Two foil windings in one coil are connected in series at the top. Design the conductor that starts on the inner one.

Everything is measured from the coil's centre: height, distance to the front, and left or right. The inner foil's outer face is 148.5 mm to the front. The foil is 490 mm high, centred, and gives up its current over that whole height. The next layer begins at 153.5, and spacers leave 48.5 mm of width between them in the middle. The coil's insulation ends at height 260; keep 20 mm of oil above it, because the high-voltage winding lies below.

The partner bar's inner face is at 234.7 to the front. Two M10 bolts join you at height 332, 27.5 and 62.5 mm left of centre.

694 A steady, 39 kA for half a second, under hot oil. 400 a year.

The gap beside the foil is 5 mm, so the bar is 4.76 mm copper. In the 48.5 mm between spacers it is 44 wide, 209 mm², and is welded to the foil over its full height. The current gathers on the way up, so only the top sees 3.3 A/mm². In the fault that place warms by about 135 K in half a second, from 100 °C in hot oil to 235 °C.

Above the coil the bar cranks forward at height 287. Its underside passes almost 25 mm over the insulation. Then it turns up again and lies flat on the partner bar.

Once clear of the spacers it can be wider. It flares to 70 mm on the level run and moves to the left at the same time, under the two bolts. The flare's inner edge starts 20 mm later than the outer one, so the bar is nowhere narrower than its tail.

One laser-cut blank with two bends of 5 mm inside radius gives all this, with no joint but the weld and the bolts.

The part in FreeCAD (millimetres):

```python
"""Inner series bar."""

import math

import FreeCAD as App
import Part
from FreeCAD import Vector

SIDES = (-1, 1)
STRIP_W = 250
COIL_H = 520
LV_COIL_H = 490
DUCT, HV_DUCT, TAIL_W = 5, 12, 44  # the LV bars' tails lie in the narrow ducts
EYE_W, EYE_L, EYE_R = 153, STRIP_W + 2, 3
COIL_BUILD = {"former": (4, 0), "lv inner": (13.5, DUCT), "barrier inner": (6, DUCT), "hv inner": (16.5, HV_DUCT),
              "hv outer": (16.5, HV_DUCT), "barrier outer": (6, HV_DUCT), "lv outer": (13.5, DUCT), "wrap": (1.85, DUCT)}  # build, end duct under it; the wrap fills the window
LAYER = {}  # inside width, length and corner radius, and build
for _k, (_name, (_build, _)) in enumerate(COIL_BUILD.items()):
    _rows = list(COIL_BUILD.values())
    _under, _ducts = sum(row[0] for row in _rows[:_k]), sum(row[1] for row in _rows[:_k + 1])
    LAYER[_name] = (EYE_W + 2 * _under, EYE_L + 2 * (_under + _ducts), _under + EYE_R + _ducts, _build)
INSIDE = {name: sizes[1] / 2 for name, sizes in LAYER.items()}
OUTSIDE = {name: sizes[1] / 2 + sizes[3] for name, sizes in LAYER.items()}
BAR_W = 70
BAR_T = 4.76
BAR_BEND = 5
BAR_X = 45
BAR_HOLE = 11
BAR_HOLE_PITCH = 35
CRANK_UP = COIL_H / 2 + 27
SERIES_UP = COIL_H / 2 + 72
BAR_END = 18
FLARE_LAG = 20  # of a flare's inner edge, so that the bar is nowhere narrower than its tail
SERIES_Y = INSIDE["lv outer"] - BAR_T  # where the two series bars lie on each other


def outline(*corners):
    """A face through corners (u, v) or (u, v, radius)."""
    points = [Vector(corner[0], corner[1], 0) for corner in corners]
    count = len(points)
    rounds = []  # start, middle and end of each corner's arc
    for k, point in enumerate(points):
        radius = corners[k][2] if len(corners[k]) == 3 else 0
        back = (points[k - 1] - point).normalize()
        ahead = (points[(k + 1) % count] - point).normalize()
        half = back.getAngle(ahead) / 2
        reach = radius / math.tan(half)
        middle = point + (back + ahead).normalize() * (radius / math.sin(half) - radius)
        rounds.append((point + back * reach, middle, point + ahead * reach))
    edges = []
    for k, (start, middle, end) in enumerate(rounds):
        if len(corners[k]) == 3:
            edges.append(Part.Arc(start, middle, end).toShape())
        edges.append(Part.LineSegment(end, rounds[(k + 1) % count][0]).toShape())
    return Part.Face(Part.Wire(edges))


def bar_outline(side, start):
    """A bar seen flat on: its tail on the coil's middle, and from v = start a flare to that side."""
    tail, inner, outer = TAIL_W / 2, BAR_X - BAR_W / 2, BAR_X + BAR_W / 2
    corners = [(-tail, -COIL_H), (tail, -COIL_H), (tail, start, BAR_BEND), (outer, start + outer - tail, BAR_BEND), (outer, COIL_H), (inner, COIL_H),
               (inner, start + FLARE_LAG + inner + tail, BAR_BEND), (-tail, start + FLARE_LAG, BAR_BEND)]
    return outline(*((side * u, *rest) for u, *rest in corners))


foil, joint = OUTSIDE["lv inner"] + BAR_T / 2, SERIES_Y - BAR_T / 2
half_t = BAR_T / 2

# the bent sheet's section, in y and z
section = outline(
    (-foil + half_t, -LV_COIL_H / 2),
    (-foil + half_t, CRANK_UP + half_t, BAR_BEND + BAR_T),
    (-joint + half_t, CRANK_UP + half_t, BAR_BEND),
    (-joint + half_t, SERIES_UP + BAR_END),
    (-joint - half_t, SERIES_UP + BAR_END),
    (-joint - half_t, CRANK_UP - half_t, BAR_BEND + BAR_T),
    (-foil - half_t, CRANK_UP - half_t, BAR_BEND),
    (-foil - half_t, -LV_COIL_H / 2),
)
section.Placement = App.Placement(Vector(-BAR_X - BAR_W, 0, 0),
                                  App.Rotation(Vector(0, 1, 0), Vector(0, 0, 1), Vector(1, 0, 0)))
sheet = section.extrude(Vector(2 * (BAR_X + BAR_W), 0, 0))

# the flare, seen from below
flare = bar_outline(-1, foil + 11)
flare.Placement = App.Placement(Vector(0, 0, -COIL_H), App.Rotation(Vector(1, 0, 0), 180))
bar = sheet.common(flare.extrude(Vector(0, 0, 2 * COIL_H)))

holes = [Part.makeCylinder(BAR_HOLE / 2, 3 * BAR_T,
                           Vector(side * BAR_HOLE_PITCH / 2 - BAR_X, -SERIES_Y - BAR_T, SERIES_UP), Vector(0, 1, 0))
         for side in SIDES]

result = bar.cut(holes).removeSplitter()
Part.show(result)
```
